- Upright on the hinge side of a wardrobe door 1,773 mm high. Both doors of the pair need one; a single shape for both is wanted.
- Heights are from mid-door, depths from the front of the frame.
- Four rails 25 thick, flush front and back, join the inner edge at ±282.5 and ±856.5. Their tenons are 25 long, 35.8 wide and 7.8 thick, round-edged and at mid-thickness.
- Facing boards 12 thick are glued on the front. They stop 3 short of the hinge edge, so that the hinge leaves pass them.
- Three hinges at 0 and ±766.5. Each leaf is 75 long and 2 thick with 6 mm corners, and reaches 18.5 back from the frame's front. Its three 3.5 × 20 screws are 25 apart, 11 back.
- A 35 kg child bouncing on the door's outer edge puts about 210 N sideways on the top and bottom hinges, and 690 N down.
- 1,000 a year.

Everything is symmetrical about mid-height, so the same stile turned end for end serves the other door.

It is pine, 55 wide and 25 thick. The mortises are 27 deep, which gives the tenons 2 mm for glue and leaves 28 mm of wood behind them. The end ones stop 12 mm short of the stile's ends, so the wood there stays closed.

The hinge recesses are 2 deep and 18.6 wide, open at the front. Their 6 mm corners match the leaves and suit a router cutter, and 6.4 mm of wood remains behind them. Letting the leaves in means that the recess ends share the downward load with the screws. Pilots are 2.4 mm in diameter and 19 deep.

The rear corner on the hinge side is eased by 2 mm. Moulder, saw, router and drill jig make the piece.

The model, in CadQuery:

```python
"""Hinge stile, lying along x, with the origin in its middle: its front is z = -STOCK / 2, its hinge edge y = STILE_W / 2."""

import cadquery as cq

STOCK, EASE, FIT = 25, 2, 0.2
TENON_T = 8
TENON_W = 36
TENON_L = 25
GLUE_ROOM = 2
STILE_W = 55
END_RAIL_W = 60
MID_RAIL_W = 42
REEDS = 91
REED_PITCH = 19.5
REED_W = 18
FACE_T = 12
DOOR_H = (REEDS - 1) * REED_PITCH + REED_W
MUNTIN_L = (DOOR_H - 2 * END_RAIL_W - 2 * MID_RAIL_W) / 3
END_RAIL_Z, MID_RAIL_Z = (DOOR_H - END_RAIL_W) / 2, (MUNTIN_L + MID_RAIL_W) / 2
HINGE_END = 120
HINGE_L = 75
LEAF_W = 30.5
LEAF_T = 2
LEAF_R = 6
HINGE_SCREW_IN, HINGE_SCREW_PITCH = 23, 25
HINGE_Z = (HINGE_END - DOOR_H / 2, 0, DOOR_H / 2 - HINGE_END)
PILOT_35 = (2.4, 19)
PLUS_Y = (0, 1, 0)

STILE_LEAF_AT = [(z, 0) for z in HINGE_Z]
HINGE_SCREW_Z = (-HINGE_SCREW_PITCH, 0, HINGE_SCREW_PITCH)
STILE_PILOT_AT = [(leaf + z, FACE_T - HINGE_SCREW_IN) for leaf in HINGE_Z for z in HINGE_SCREW_Z]
DOOR_RAIL_AT = [(z, 0) for z in (-END_RAIL_Z, -MID_RAIL_Z, MID_RAIL_Z, END_RAIL_Z)]

HINGE_PLANE = cq.Plane(origin=(0, STILE_W / 2, -STOCK / 2), xDir=(1, 0, 0), normal=PLUS_Y)

mortises = (
    cq.Workplane("XZ", origin=(0, -STILE_W / 2, 0))
    .pushPoints(DOOR_RAIL_AT)
    .slot2D(TENON_W, TENON_T)
    .extrude(-TENON_L - GLUE_ROOM)
)

# Pockets that are open at an edge; each place is the middle of the mouth.
hinge_recesses = (
    cq.Workplane(HINGE_PLANE)
    .pushPoints(STILE_LEAF_AT)
    .rect(HINGE_L + FIT, 2 * (LEAF_W - FACE_T + FIT / 2))
    .extrude(-LEAF_T)
    .edges("|Y")
    .fillet(LEAF_R)
)

pilots = (
    cq.Workplane(HINGE_PLANE)
    .workplane(offset=-LEAF_T)
    .pushPoints(STILE_PILOT_AT)
    .circle(PILOT_35[0] / 2)
    .extrude(-PILOT_35[1])
)

stile = (
    cq.Workplane("XY")
    .box(DOOR_H, STILE_W, STOCK)
    .edges("|X and >Y and >Z")
    .fillet(EASE)
    .cut(mortises)
    .cut(hinge_recesses)
    .cut(pilots)
)

result = stile
```
